This plate is the backbone of a 2.8 inch camera quadcopter and joins four motors to the body. From the flight board's centre, with y rearward, the motors stand at (±55, −37.5) and (±55, 41.5) mm, each on four M2 screws on a 9 or 12 mm circle, with a shaft clip in the middle. M2 screws enter from below, heads flush: four board studs 18 mm out on the x and y axes, camera brackets at (±12.9, −32) and (±12.9, −41), and posts at (±9, 37). Flanged M2 press nuts, 2.5 mm long, go in from above round the studs, on a 25.5 mm square, at (0, −47.5) and 7.4 mm outboard of each motor. Each motor lifts 4.5 N, and a hard landing puts 50 N upward on one. Every gram counts. The workshop stocks no carbon-fibre sheet; 500 are needed a year.

The landing governs, at eleven times a motor's thrust. I rout belly and arms in one piece from 4 mm phenolic laminate, so no joint sits at the arm roots. About 36 mm from the motor, where the root blends begin, the arm is 9.6 mm wide: 50 × 36 / (9.6 × 4² / 6) = 70 MPa, half of what phenolic bears. It still bends some 3 mm, so plates meant to fly need carbon-fibre laminate.

Four radial slots, 2.2 mm wide, serve both motor circles, and a 4.2 mm hole clears the shaft clip. A pointed guard extends each pad. The press nuts sit in 3.2 mm holes, 2.8 mm deep, with seats that sink their flanges 0.1 mm below the surface. Countersinks of 4 mm keep the underside flush. A round pocket, 30 mm across and 2 mm deep, takes about 2 g out of the belly, and fourteen slots through its floor take out more.

CAD program (FreeCAD, mm):

```python
"""Bottom plate."""

import FreeCAD as App
import Part
from FreeCAD import Vector
from math import cos, radians, sin, sqrt, tan

CLEAR_D, SINK_D = 2.2, 4
PRESS_SEAT_D = 4.1
PRESS_FLANGE_H = 0.5
PRESS_SUNK = 0.1
PRESS_HOLE_D, PRESS_HOLE_DEPTH = 3.2, 2.8
BOTTOM_T = 4
EDGE = 0.4  # chamfer round the plates' upper edges
BOARD_SQUARE = 25.5
BOARD_R = BOARD_SQUARE / sqrt(2)  # the flight board stands turned by 45 degrees
POST_X, POST_Y = 9, 37
CHEEK_X = 12.9
CHEEK_Y = -30
CHEEK_FOOT_SCREWS = (-2, -11)
MOTOR_X = 55
ARMS = [(-37.5, -27, -24), (41.5, 31, 27)]  # front, rear: the motor's y, the arm's angle, the pad's angle
ARM_L, ARM_ROOT_W, ARM_END_W = 56, 11.2, 6.6
MOTOR_CIRCLES, SHAFT_D = (9, 12), 4.2  # motors 1304 to 1804: four M2 on either circle
LOBE_SPAN, LOBE_W, LOBE_BLEND, NECK_BLEND = 19, 7, 2, 3
GUARD_L, GUARD_ANGLE, GUARD_R, GUARD_NUT = 13.6, 32, 2.2, 7.4
NOSE_NUT_Y = -47.5
NOSE = [(0, -53, 3.8), (6.8, -45.6, 12), (15.8, -42.7, 3.5), (15.8, -18, 0)]
WAIST = [(9, -14, 0), (22.9, 0, 3.4), (9, 14, 0)]
TAIL_W, TAIL_LOBE_R, TAIL_NOTCH_R, TAIL_NOTCH_Y = 26, 4, 10, 37.8
ROOT_BLENDS = [((15.8, -23), 4), ((12.5, -10), 6.8), ((13, 10), 6.5), ((13, 22), 5.5)]  # near which point, radius
BELLY_D, BELLY_DEPTH = 30, 2
VENT_W, VENT_EDGE = 2.5, 0.35
BELLY_VENTS = [(0, 3, 14), (4, 8.5, 13.4), (4, -5.6, 5.6), (8, 3.6, 11.4), (12, -6.2, 6.2)]  # x, y from, y to
DECK_VENTS = [(0, -44, -31.3), (4, -44, -31.3), (8, -41, -22.7), (8, 21.3, 31.5)]


def both_sides(points):
    return [(side * x, y) for x, y in points for side in (1, -1)]


def square(size):
    return both_sides([(size / 2, -size / 2), (size / 2, size / 2)])


def polar(origin, radius, angle):
    return origin[0] + radius * cos(radians(angle)), origin[1] + radius * sin(radians(angle))


BOARD_SCREWS = [polar((0, 0), BOARD_R, angle) for angle in range(0, 360, 90)]
PRESS_NUTS = [*both_sides([polar((MOTOR_X, y), GUARD_NUT, angle) for y, angle, _ in ARMS]), *square(BOARD_SQUARE), (0, NOSE_NUT_Y),
              *BOARD_SCREWS]  # the last four make the board screws rigid studs; they lie under the rubber dampers that carry the flight board
POSTS = both_sides([(POST_X, POST_Y)])
BOTTOM_SCREWS = both_sides([(CHEEK_X, CHEEK_Y + along) for along in CHEEK_FOOT_SCREWS]) + POSTS
PRESS_SEAT_DEPTH = PRESS_SUNK + PRESS_FLANGE_H


def placed(shape, position, angle):
    """The shape turned about the z axis, then moved to (x, y)."""
    turned = shape.rotated(Vector(0, 0, 0), Vector(0, 0, 1), angle)
    return turned.translated(Vector(position[0], position[1], 0))


def blend(solid, places):
    """Rounds the upright edge of the solid that lies nearest to each place."""
    for (x, y), radius in places:
        place = Vector(x, y, BOTTOM_T / 2)
        uprights = [e for e in solid.Edges if e.BoundBox.ZLength > BOTTOM_T / 2]
        nearest = min(uprights, key=lambda e: e.CenterOfMass.distanceToPoint(place))
        solid = solid.makeFillet(radius, [nearest])
    return solid


def outline(corners):
    """A slab through (x, y, corner radius)."""
    points = [Vector(x, y, 0) for x, y, _ in corners]
    slab = Part.Face(Part.makePolygon(points + points[:1])).extrude(Vector(0, 0, BOTTOM_T))
    return blend(slab, [((x, y), radius) for x, y, radius in corners if radius])


def symmetric(corners):
    """The whole of an outline whose +x half is given."""
    return corners + [(-x, y, r) for x, y, r in reversed(corners) if x]


def on_both_sides(places):
    return [((side * x, y), radius) for (x, y), radius in places for side in (1, -1)]


def slot(length, width, center, angle):
    """A slab with round ends, as long overall as given."""
    x, r = (length - width) / 2, width / 2
    wire = Part.Wire([
        Part.LineSegment(Vector(-x, -r, 0), Vector(x, -r, 0)).toShape(),
        Part.Arc(Vector(x, -r, 0), Vector(x + r, 0, 0), Vector(x, r, 0)).toShape(),
        Part.LineSegment(Vector(x, r, 0), Vector(-x, r, 0)).toShape(),
        Part.Arc(Vector(-x, r, 0), Vector(-x - r, 0, 0), Vector(-x, -r, 0)).toShape(),
    ])
    return placed(Part.Face(wire).extrude(Vector(0, 0, BOTTOM_T)), center, angle)


def make_cross(span, width, root_radius, twist):
    """A diagonal cross with rounded ends."""
    bars = [slot(span, width, (0, 0), angle + twist) for angle in (45, -45)]
    cross = bars[0].fuse(bars[1]).removeSplitter()
    return blend(cross, [(polar((0, 0), width / sqrt(2), angle + twist), root_radius) for angle in range(0, 360, 90)])


def make_arm(twist):
    """One arm along -x from its motor axis, with the lobed pad and the pointed guard."""
    guard_half = GUARD_L / 2 * tan(radians(GUARD_ANGLE))
    pad = make_cross(LOBE_SPAN, LOBE_W, LOBE_BLEND, twist)
    beam = outline([(0, -ARM_END_W / 2, 0), (0, ARM_END_W / 2, 0), (-ARM_L, ARM_ROOT_W / 2, 0), (-ARM_L, -ARM_ROOT_W / 2, 0)])
    guard = outline([(0, 0, 0), (GUARD_L / 2, -guard_half, 0), (GUARD_L, 0, GUARD_R), (GUARD_L / 2, guard_half, 0)])
    arm = pad.multiFuse([beam, guard]).removeSplitter()
    reach = LOBE_SPAN / 2 - LOBE_BLEND
    return blend(arm, [((x, side * ARM_END_W / 2), radius) for x, radius in ((-reach, NECK_BLEND), (reach, LOBE_BLEND)) for side in (1, -1)])


def make_belly():
    """The body from the nose to the two lobes round the posts, with the hollow between them."""
    tail_y = POST_Y + TAIL_LOBE_R
    belly = outline(symmetric(NOSE + WAIST + [(TAIL_W / 2, WAIST[-1][1], 0), (TAIL_W / 2, tail_y, TAIL_LOBE_R)]))
    notch = Part.makeCylinder(TAIL_NOTCH_R, BOTTOM_T, Vector(0, TAIL_NOTCH_Y + TAIL_NOTCH_R, 0))
    return blend(belly.cut(notch), on_both_sides([((POST_X - TAIL_LOBE_R / 2, tail_y), TAIL_LOBE_R)]))


def make_bottom():
    arms = []
    for y, angle, pad_angle in ARMS:
        twist = pad_angle - angle
        arms.append(placed(make_arm(twist), (MOTOR_X, y), angle))
        arms.append(placed(make_arm(-twist), (-MOTOR_X, y), 180 - angle))
    return blend(make_belly().multiFuse(arms).removeSplitter(), on_both_sides(ROOT_BLENDS))


def make_vents(vents, mirror_lengthwise=False):
    spans = {(side * x, start, end) for x, start, end in vents for side in (1, -1)}
    if mirror_lengthwise:
        spans |= {(x, -end, -start) for x, start, end in spans}
    return [slot(end - start, VENT_W, (x, (start + end) / 2), 90) for x, start, end in sorted(spans)]


def make_motor_holes():
    small, large = MOTOR_CIRCLES
    holes = []
    for y, _, pad_angle in ARMS:
        for side in (1, -1):
            motor = (side * MOTOR_X, y)
            holes.append(Part.makeCylinder(SHAFT_D / 2, BOTTOM_T, Vector(motor[0], motor[1], 0)))
            for turn in range(0, 360, 90):
                angle = side * pad_angle + 45 + turn
                holes.append(slot((large - small) / 2 + CLEAR_D, CLEAR_D, polar(motor, (small + large) / 4, angle), angle))
    return holes


def hanging(places, diameter, depth):
    """Cylinders down from the plate's upper face."""
    return [Part.makeCylinder(diameter / 2, depth, Vector(x, y, BOTTOM_T - depth)) for x, y in places]


plate = make_bottom()
plate = plate.cut(make_motor_holes())
plate = plate.cut(make_vents(DECK_VENTS))
plate = plate.cut(hanging([(0, 0)], BELLY_D, BELLY_DEPTH))
plate = plate.makeChamfer(EDGE, [e for e in plate.Edges if e.BoundBox.ZMin > BOTTOM_T - 0.01])

plate = plate.cut(make_vents(BELLY_VENTS, True))
floor_z = BOTTOM_T - BELLY_DEPTH
vent_edges = [e for e in plate.Edges
              if e.BoundBox.ZMin > floor_z - 0.01 and e.BoundBox.ZMax < floor_z + 0.01 and e.Length < BELLY_D]
plate = plate.makeChamfer(VENT_EDGE, vent_edges)

plate = plate.cut(hanging(PRESS_NUTS + BOTTOM_SCREWS, CLEAR_D, BOTTOM_T))
plate = plate.cut(hanging(PRESS_NUTS, PRESS_HOLE_D, PRESS_HOLE_DEPTH))
plate = plate.cut(hanging(PRESS_NUTS, PRESS_SEAT_D, PRESS_SEAT_DEPTH))
plate = plate.cut([Part.makeCone(SINK_D / 2, 0, SINK_D / 2, Vector(x, y, 0)) for x, y in BOARD_SCREWS + BOTTOM_SCREWS])

result = plate
Part.show(result)
```
